- Bottom of an incubator's chamber, with a step over the machinery. It also collects the evaporator's condensate.
- Datum: floor level, middle of case front; x right, y back, z up, in mm.
- Side walls' inner faces at x ±235. Chamber faces: floor z 160; step front y 295; step top z 340; rear y 495. The side walls are cut 0.8 mm outside these, so they cover the ends of the 0.8 mm sheet.
- Rear wall panel: lower edge at z 380. Front frame: rear face at y 10.8.
- Machine recess below: its walls' foam-side faces are at y 345.2 and z 288.8. About 50 mm of foam separates it from the step.
- A 12 mm high kerb stands on the step at y 430 and holds water behind it.
- Drain tube, 12 mm outside, ends flush with the step at (-200, 460).
- Two refrigerant pipes pass the step at (-140, 473) and (-100, 473), in grommets for 12 mm holes.
- No shelf loads; foam supports the underside.
- 3 to 70 °C, standing water, 70% ethanol.
- 400 a year.

Water stands on this panel, so it is 304 stainless and has as few seams as possible. Floor, step front, step top and the foot of the rear wall are one 0.8 mm sheet with three bends. The seam to the rear wall lies 40 mm above the step, 28 mm over the kerb's top, so water held behind the kerb meets a bend there and not a weld.

The step is 200 mm deep and 180 mm high. That covers the machine recess and keeps about 50 mm of foam in front of it and above it. The foam also carries the thin sheet from below.

The drain hole is 12.2 mm: the 12 mm tube enters with little gap and is welded flush, so no rim holds water back. The pipes get 12 mm holes for their grommets. All three holes keep at least 16 mm from the rear wall, clear of the bend. Laser cutting and a press brake make the part without special tools.

CAD program (build123d, mm):

```python
"""Liner floor."""

from math import radians, tan
from build123d import *

SKIN = 0.8
PLATE = 4
WALL_X, WALL_Y, FLOOR, CEILING = 235, 495, 160, 1780
STEP_Y, STEP_Z = 295, 340
REBATE = 10
LINER_Y = REBATE + SKIN
COIL_Y = 473
COIL_PITCH = 40
COIL_PASSES = 8
COIL_X = COIL_PITCH * (COIL_PASSES - 1) / 2
DRAIN = (-200, 460)
DRAIN_D = 12
GROMMET_D = 12
TAILS = [(-COIL_X, COIL_Y), (COIL_PITCH - COIL_X, COIL_Y)]  # the evaporator's outlet and inlet pipes


def push(face, axis, span, mode=Mode.ADD):
    """Extrudes a section along an axis."""
    plane = {"X": Plane.YZ.offset(span[0]), "Y": Plane.XZ.offset(-span[0]), "Z": Plane.XY.offset(span[0])}[axis]
    extrude(plane * face, span[1] - span[0], dir=getattr(Axis, axis).direction, mode=mode)


def slab(axis, span, size, places=((0, 0),), r=0, mode=Mode.ADD):
    """Rounds of one diameter, or rectangles of one size, at each place."""
    with BuildSketch(mode=Mode.PRIVATE) as section:
        with Locations(*places):
            if not isinstance(size, tuple):
                Circle(size / 2)
            elif r:
                RectangleRounded(*size, r)
            else:
                Rectangle(*size)
    push(section.sketch, axis, span, mode)


def cut(axis, span, size, places=((0, 0),), r=0):
    slab(axis, span, size, places, r, Mode.SUBTRACT)


def pierce(axis, at, size, places, r=0):
    """Holes through the sheet that lies at this coordinate."""
    cut(axis, (at - PLATE, at + PLATE), size, places, r)


def bent(points, radii):
    """Lines through the points, with an arc at each corner."""
    points = [Vector(p) for p in points]
    edges, at = [], points[0]
    for before, corner, after, r in zip(points, points[1:], points[2:], radii):
        a, b = (corner - before).normalized(), (after - corner).normalized()
        back = r * tan(radians(a.get_angle(b) / 2))
        if (corner - a * back - at).length > 0.001:
            edges.append(Edge.make_line(at, corner - a * back))
        at = corner + b * back
        edges.append(Edge.make_tangent_arc(corner - a * back, a, at))
    return edges + [Edge.make_line(at, points[-1])]


def fold(axis, span, points, t=SKIN, r=0):
    """Sheet with square bends of inside radius r, or else t; the metal lies left of the line through the points."""
    points, r = [Vector(p) for p in points], r or t
    lefts = [Vector(0, 0, 1).cross(b - a).normalized() * t for a, b in zip(points, points[1:])]
    other = [p + a + b for p, a, b in zip(points, [Vector(), *lefts], [*lefts, Vector()])]
    radii = [r + t if a.cross(b).Z > 0 else r for a, b in zip(lefts, lefts[1:])]
    ends = [Edge.make_line(points[k], other[k]) for k in (0, -1)]
    push(Face(Wire(bent(points, radii) + bent(other, [2 * r + t - q for q in radii]) + ends)), axis, span)


LINER_LINE = [(LINER_Y, CEILING), (WALL_Y, CEILING), (WALL_Y, STEP_Z), (STEP_Y, STEP_Z), (STEP_Y, FLOOR), (LINER_Y, FLOOR)]
LINER_SEAM = (WALL_Y, STEP_Z + 40)

with BuildPart() as floor:
    fold("X", (-WALL_X, WALL_X), [LINER_SEAM] + LINER_LINE[2:])
    pierce("Z", STEP_Z, GROMMET_D, TAILS)
    pierce("Z", STEP_Z, DRAIN_D + 0.2, [DRAIN])

result = floor.part
```
